Design the output shaft of a pneumatic swing drive, 400 a year. Heights count from the plane of two racks of module 1.25 and 20°, whose pitch lines pass 17.5 mm to each side of the axis and whose teeth reach about 13 mm above and below it. The shaft runs in a 40 × 62 × 12 bearing with its underside at +22 and a 30 × 42 × 7 bearing with its underside at −29.5; the body ends at ±35. Each rack pushes with up to 1,257 N, giving 44 N m, and at the swing's ends both push sideways, 2.5 kN in all; in a jam one may push with 2,850 N. On top goes a 15 kg tool with four M8 screws on a 64 mm circle, 12 H7 recesses round them and a 30 H7 centre. Tool hoses need 18 mm clear through the axis. It should last two million swings.

Teeth, journals and tool face must run true to each other, so they are one piece, turned from tempered 42CrMo4, with the teeth hobbed and hardened and the journals ground.

A pitch radius of 17.5 mm takes 28 teeth. An even number puts a tooth toward both racks at once. With about 20 mm of face, tooth bending is at most 2,850 / (20 × 1.25 × 0.35) = 326 MPa. The neck above the teeth is 31.5 mm, just under their root of 31.9, so the hob can run out. With the 20 mm hose bore, 50 N m twists it with 10 MPa.

A 46 mm collar rests on the upper bearing's inner ring and carries the tool's weight. No grinding wheel can reach into a sharp corner between journal and collar, and a radius left there of more than the bearing's 0.6 mm chamfer would hold the ring off the collar. So the journal ends in a relief groove there, 2 mm wide and 0.3 mm deep, into which the wheel runs out; 10 mm of journal remain under the ring. A groove below the lower bearing takes a circlip. The flange is 80 mm across, which leaves 2 mm outside the recesses, and 12 mm thick, which leaves 9 mm of M8 thread under them. It starts at +36, 1 mm clear of the body.

The model, in build123d:

```python
"""Pinion shaft."""

import math
from build123d import *

BODY_H = 70
SEAM = 0.3  # chamfer at the mouths of the flange's recesses
LEAD = 0.5  # lead-in of seats and spigots
MODULE, TEETH, PRESSURE_ANGLE, BACKLASH = 1.25, 28, 20, 0.05
PITCH_R = MODULE * TEETH / 2
TIP_R, ROOT_R = PITCH_R + MODULE, PITCH_R - 1.25 * MODULE
FLANGE_D, FLANGE_T, FLANGE_GAP, FLANGE_EDGE = 80, 12, 1, 0.8
FLANGE_Z = BODY_H / 2 + FLANGE_GAP
FLANGE_TOP = FLANGE_Z + FLANGE_T
FLANGE_CIRCLE = 64
FLANGE_HOLES = 4
FLANGE_TAP = 8
FLANGE_RECESS_D, FLANGE_RECESS_DEPTH = 12, 3  # H7, for centring sleeves
CENTRE_D, CENTRE_DEPTH, SHAFT_BORE = 30, 4, 20  # H7
UPPER_BEARING, UPPER_Z = (40, 62, 12), 22  # ISO 15 size 61908, and its underside
LOWER_BEARING, LOWER_Z = (30, 42, 7), -29.5  # ISO 15 size 61806
JOURNAL_OVER = 0.01  # k5
JOURNAL_RELIEF = (2, 0.3)  # wide, deep: the grinding wheel runs out here, and the upper bearing seats on the collar
COLLAR_D, NECK_D, SHAFT_END = 46, 31.5, -34.5
TEETH_FOOT, TEETH_TOP = -13, 8  # the neck above the teeth lets the hob run out
SHAFT_SHIM = (30.1, 35, 0.5)
SHAFT_CLIP = dict(groove=28.6, slot=1.6, thick=1.5, lug=5, back=3.5, hole=2, gap=4.2)  # DIN 471, 30 x 1.5
SHAFT_CLIP_TOP = LOWER_Z - SHAFT_SHIM[2]
UP = (Align.CENTER, Align.CENTER, Align.MIN)
DOWN = (Align.CENTER, Align.CENTER, Align.MAX)


def on_level(z, way, spots=((0, 0),)):
    """Places (x, y) on the level face at z, which looks along way."""
    return Locations(*[Plane((x, y, z), x_dir=(1, 0, 0), z_dir=(0, 0, way)) for x, y in spots])


def hole(d, depth, lead=0, lead_depth=None):
    """A hole into the face, with a chamfer at its mouth."""
    Cylinder(d / 2, depth, align=DOWN, mode=Mode.SUBTRACT)
    if lead:
        Cone(d / 2, d / 2 + lead, lead_depth or lead, align=DOWN, mode=Mode.SUBTRACT)


def turned(*corners, mode=Mode.ADD):
    """Revolves a half section, given by its corners (diameter, z), about Z."""
    with BuildSketch(Plane.XZ) as half:
        with BuildLine():
            Polyline(*[(d / 2, z) for d, z in corners], close=True)
        make_face()
    revolve(half.sketch, Axis.Z, mode=mode)


def groove(root, outside, z, width):
    turned((root, z), (outside + 1, z), (outside + 1, z + width), (root, z + width), mode=Mode.SUBTRACT)


def tooth_gaps():
    """The involute gaps of the pinion; a tooth points along X."""
    base = PITCH_R * math.cos(math.radians(PRESSURE_ANGLE))

    def involute(r):
        angle = math.acos(min(base / r, 1))
        return math.tan(angle) - angle

    def flank(r, side):
        half = (math.pi * MODULE + 2 * BACKLASH) / (4 * PITCH_R) - involute(PITCH_R) + involute(r)
        return r * math.cos(half), side * r * math.sin(half)

    radii = [base + (TIP_R + LEAD - base) * k / 5 for k in range(6)]
    with BuildSketch() as gap:
        with BuildLine():
            for side in (1, -1):
                Spline(*[flank(r, side) for r in radii])
            Polyline(flank(base, 1), flank(ROOT_R, 1), flank(ROOT_R, -1), flank(base, -1))
            Line(flank(radii[-1], 1), flank(radii[-1], -1))
        make_face()
    with BuildSketch() as gaps:
        with PolarLocations(0, TEETH, start_angle=180 / TEETH):
            add(gap.sketch)
    return gaps.sketch


upper, lower, collar_z = UPPER_BEARING[0] + JOURNAL_OVER, LOWER_BEARING[0] + JOURNAL_OVER, UPPER_Z + UPPER_BEARING[2]
with BuildPart() as part:
    turned((0, SHAFT_END), (lower - 2 * LEAD, SHAFT_END), (lower, SHAFT_END + LEAD), (lower, TEETH_FOOT),
           (2 * PITCH_R, TEETH_FOOT), (2 * TIP_R, TEETH_FOOT + MODULE), (2 * TIP_R, TEETH_TOP),
           (NECK_D, TEETH_TOP), (NECK_D, UPPER_Z - LEAD), (upper - 2 * LEAD, UPPER_Z - LEAD), (upper, UPPER_Z),
           (upper, collar_z), (COLLAR_D, collar_z), (COLLAR_D, FLANGE_Z), (0, FLANGE_Z))
    with Locations((0, 0, FLANGE_Z)):
        Cylinder(FLANGE_D / 2, FLANGE_T, align=UP)
    chamfer([e for e in part.edges().filter_by(GeomType.CIRCLE) if e.radius > COLLAR_D / 2 + 1], FLANGE_EDGE)
    groove(SHAFT_CLIP["groove"], lower, SHAFT_CLIP_TOP - SHAFT_CLIP["slot"], SHAFT_CLIP["slot"])
    groove(upper - 2 * JOURNAL_RELIEF[1], upper, collar_z - JOURNAL_RELIEF[0], JOURNAL_RELIEF[0])
    extrude(Pos(0, 0, TEETH_FOOT) * tooth_gaps(), amount=TEETH_TOP - TEETH_FOOT, dir=(0, 0, 1), mode=Mode.SUBTRACT)
    with on_level(SHAFT_END, -1):
        hole(SHAFT_BORE, FLANGE_TOP - SHAFT_END, LEAD)
    with on_level(FLANGE_TOP, 1):
        hole(CENTRE_D, CENTRE_DEPTH, LEAD)
        with PolarLocations(FLANGE_CIRCLE / 2, FLANGE_HOLES):
            hole(FLANGE_RECESS_D, FLANGE_RECESS_DEPTH, SEAM)
            hole(FLANGE_TAP, FLANGE_T)

result = part.part
```
